The thumb of a hand prosthesis bends about a cross axle, which also carries the thumb's outer body. Positions count from the middle, the same on both sides.

- A metal lever, with a 3.48 mm bore, fills the middle out to 3.27 mm and turns with the axle. A geared sector, 3.4 mm wide, sits loosely on the axle in a slot that parts the lever's hub into two cheeks, each from 1.75 mm outward. The shear pin ties sector and cheeks together 3.7 mm from the axle's centre. It stands 90° round from the meshing teeth in the thumb's middle pose, and 138° with the thumb wide open.
- Bronze bushes for a 3.5 mm axle, from 3.3 to 6.5 mm, sit in the fixed fork.
- The thumb body straddles the fork with inner faces at 6.8 mm. An M1.6 × 4 screw on each side, its head seated at 7.9 mm, must hold it to the axle and be removable.
- Worst load: the drive's shear pin lets go at 5.8 N m. With 9 mm at the teeth and 85 mm at the pad, that is about 710 N in the middle.
- It is exposed to damp at both ends.
- 300 a year.

Both ends are open to damp and both need a thread, so the axle is drawn in stainless 303, which cuts and taps well but is too soft, as the sum below shows. It is bar stock, faced and tapped at each end and then ground.

It is 3.505 mm across throughout. One plain diameter is a press fit in the lever's 3.48 mm bore and a running fit in the bushes, so it can be pushed in from either side. Small chamfers of 0.2 mm start it.

At 13.6 mm long, its ends stand flush with the thumb body's inner faces. The screws then clamp the body straight onto the axle, with 2.9 mm of thread engaged in holes tapped 3.6 mm deep.

At the bush's inner edge, where the axle is hollow with thread, 355 N × 1.6 mm / 4.0 mm³ gives about 140 MPa. But the weak section is the middle, where the axle bends alone between the lever's cheeks. From the sector to the bushes, 355 N × 4.05 mm gives 1440 N mm. The shear pin's push, 5.8 N m / 3.7 mm or 1570 N, also comes back through the axle from sector to cheeks: 785 N × 1.65 mm gives 1300 N mm. In the middle pose this is at right angles to the first, but with the thumb wide open the two are only 42° apart. Together that is at worst 2560 N mm / 4.2 mm³, about 610 MPa.

Soft 303 yields at about 200 to 240 MPa, so the axle as specified can bend before the pin lets go. Before it is made, the bar must change to stainless 17-4PH, aged to H1150: it yields at 725 MPa or more and can still be tapped. The sizes stay.

The part in FreeCAD (millimetres):

```python
"""Thumb axle."""

import FreeCAD as App
import Part
from FreeCAD import Vector

K5 = 0.005  # of a ground axle, over its nominal size
PITCH = {1.6: 0.35, 2: 0.4, 3: 0.5, 4: 0.7}  # ISO 261 coarse threads
THREAD_DEPTH = {1.6: 3.6, 2: 5.6, 3: 6.5}  # of blind holes
HOOD_GAP = 13.6
THUMB_AXLE_D = 3.5


def tapped(shape, z, m, way=1):
    """Blind threads, drilled two pitches deeper."""
    start, along = Vector(0, 0, z), Vector(0, 0, way)
    thread = Part.makeCylinder(m / 2, THREAD_DEPTH[m], start, along)
    drill = Part.makeCylinder((m - PITCH[m]) / 2, THREAD_DEPTH[m] + 2 * PITCH[m], start, along)
    return shape.cut(thread).cut(drill)


end = HOOD_GAP / 2
axle = Part.makeCylinder((THUMB_AXLE_D + K5) / 2, HOOD_GAP, Vector(0, 0, -end))
axle = axle.makeChamfer(0.2, [e for e in axle.Edges if isinstance(e.Curve, Part.Circle)])
axle = tapped(axle, end, 1.6, -1)
axle = tapped(axle, -end, 1.6)

result = axle
Part.show(result)
```
